- Back wall of a guard round a welding-wire spool on a robot. The operator must see how much wire is left.
- Datum: spool axis and the plate's rear face; angles run anticlockwise from the rear of the robot, seen from the spool's side.
- Spool: 270 mm across, starting 15 mm ahead of the datum.
- The spool's hub clamps the plate against a steel stay with four M6 screws on a 44 mm circle, at 0, 90, 180 and 270°. The hub's flange is 60 mm across, the stay 46 mm wide. The screws go in dry, with a nylon patch, at 6 N·m.
- A full spool weighs 154 N and acts about 57 mm ahead of the hub's seat.
- Wire leaves toward an eye at 45°, 215 mm from the axis.
- A curved wall will be bonded to the plate's rim.
- Spatter and dust. 300 a year.

The operator has to see the wire, so the plate is clear, and polycarbonate takes knocks that would crack acrylic. It is routed from 3 mm sheet, which leaves clean edges and needs no tool.

Its radius is 168 mm, 33 more than the spool's. It covers 260°, from 58 to 318°. The gap faces the rear, and the wire runs out through it to its eye without touching an edge.

In the middle a full disc of 80 mm gives the hub's flange a complete seat. The spool's weight puts 154 × 0.057 = 8.8 N·m on that seat, which is under 1 MPa even where only the 46 mm stay backs the flange. The screws press far harder. At 6 N·m each pulls about 6 / (0.2 × 0.006) = 5,000 N, and four put 20,000 N on the 2,300 mm² between flange and stay, about 9 MPa. Polycarbonate carries some 14 MPa for years, and 10 N·m, common for an M6, would already reach that, so the 6 N·m must be kept. Liquid thread locker can crack polycarbonate, hence the dry nylon patch. Where the straight edges meet the disc, 5 mm radii keep cracks from starting. The four holes are 6.6 mm, so no thread bears on the plastic.

CAD program (CadQuery, mm):

```python
"""Guard plate."""

import math
import cadquery as cq

CLEAR = {3: 3.4, 4: 4.5, 5: 5.5, 6: 6.6, 8: 9, 10: 11}
HUB_PCD = 44
STAY_ANGLE = 45
GUARD_R = 168
GUARD_ANGLES = (58, 318)


def polar(radius, angle, centre=(0, 0)):
    return centre[0] + radius * math.cos(math.radians(angle)), centre[1] + radius * math.sin(math.radians(angle))


def circle_of(pcd, count, start=0, centre=(0, 0)):
    return [polar(pcd / 2, start + k * 360 / count, centre) for k in range(count)]


HUB_SCREWS = circle_of(HUB_PCD, 4, STAY_ANGLE + 45)
GUARD_PLATE_T, GUARD_HUB = 3, 40

start, end = GUARD_ANGLES
middle = (start + end) / 2

guard = (
    cq.Workplane("XY")
    .moveTo(*polar(GUARD_HUB, start))
    .lineTo(*polar(GUARD_R, start))
    .threePointArc(polar(GUARD_R, middle), polar(GUARD_R, end))
    .lineTo(*polar(GUARD_HUB, end))
    .threePointArc(polar(GUARD_HUB, middle + 180), polar(GUARD_HUB, start))
    .close()
    .extrude(GUARD_PLATE_T)
    .edges("|Z")
    .filter(lambda e: e.Center().Length < GUARD_HUB + 1)
    .fillet(5)
    .faces(">Z")
    .workplane(origin=(0, 0, 0))
    .pushPoints(HUB_SCREWS)
    .hole(CLEAR[6])
)

result = guard
```
